The fiddler doll's left arm doesn't move, but it has to hold a carved hand and a small wooden violin in the right attitude. We need its core, hidden in a sleeve some 20 mm across at the elbow.

The datum is the bottom of a level socket in the doll's side, 1.25 mm in diameter, whose mouth is about 7.7 mm outward. The hand has a 1.25 mm socket 8 mm deep. Its mouth lies 25.9 mm outward, 16.6 mm forward and 12.2 mm below the datum, and the socket runs forward, 12° outward and about 1° up.

Hand and violin weigh about 2 g together; the violin's tail is also stitched to the doll's collar. Carved hands and violins vary a little, so the dresser must be able to correct the pose with her fingers. 200 dolls a year.

Since the dresser corrects the pose by hand, the core should bend under the fingers and stay where it is put. That suits soft wire: 1.2 mm mild steel, bent at shoulder and elbow.

The load is tiny: 0.02 N at some 35 mm gives 0.7 N mm, or 4 MPa. Bending starts at 235 MPa × 0.17 mm³ = 40 N mm, which is about 1.5 N at the wrist, 27 mm from the chest. Fingers manage that easily, and the violin's weight never does.

The wire starts 0.5 mm short of the socket's bottom and runs level past the chest to the shoulder. It then drops forward and outward to the elbow, and ends straight along the hand's socket, 7.5 mm deep. Both bends have a 2.5 mm radius, about twice the wire's diameter, so they don't crack. No thread or flat is needed, as both ends are glued.

The part in CadQuery (millimetres):

```python
"""Violin arm, in the doll's own frame: the origin is on the ground between his boots, x runs outward to his left, y to his back and z up.
The datum, the bottom of the socket in his side, is at (6.5, -3, 111)."""

import cadquery as cq

NECK_X = 3
ARM_WIRE_D, ARM_BEND_R, ARM_SOCKET = 1.2, 2.5, 8  # soft iron wire: the limbs are bent to their pose by hand
LEFT_SHOULDER, LEFT_ELBOW, LEFT_FINGERS = cq.Vector(21, -3, 111), cq.Vector(31, -13, 98.7), cq.Vector(38, -46, 99.3)
HAND_L = 27


def in_hand(elbow, fingers):
    """Where an arm's wire ends."""
    way = (fingers - elbow).normalized()
    return fingers - way * (HAND_L - (ARM_SOCKET - 0.5))


VIOLIN_ARM = [
    cq.Vector(NECK_X + 4, LEFT_SHOULDER.y, LEFT_SHOULDER.z),
    LEFT_SHOULDER,
    LEFT_ELBOW,
    in_hand(LEFT_ELBOW, LEFT_FINGERS),
]

path = cq.Wire.makePolygon(VIOLIN_ARM).fillet(ARM_BEND_R)

result = cq.Workplane("YZ", origin=VIOLIN_ARM[0].toTuple()).circle(ARM_WIRE_D / 2).sweep(path)
```
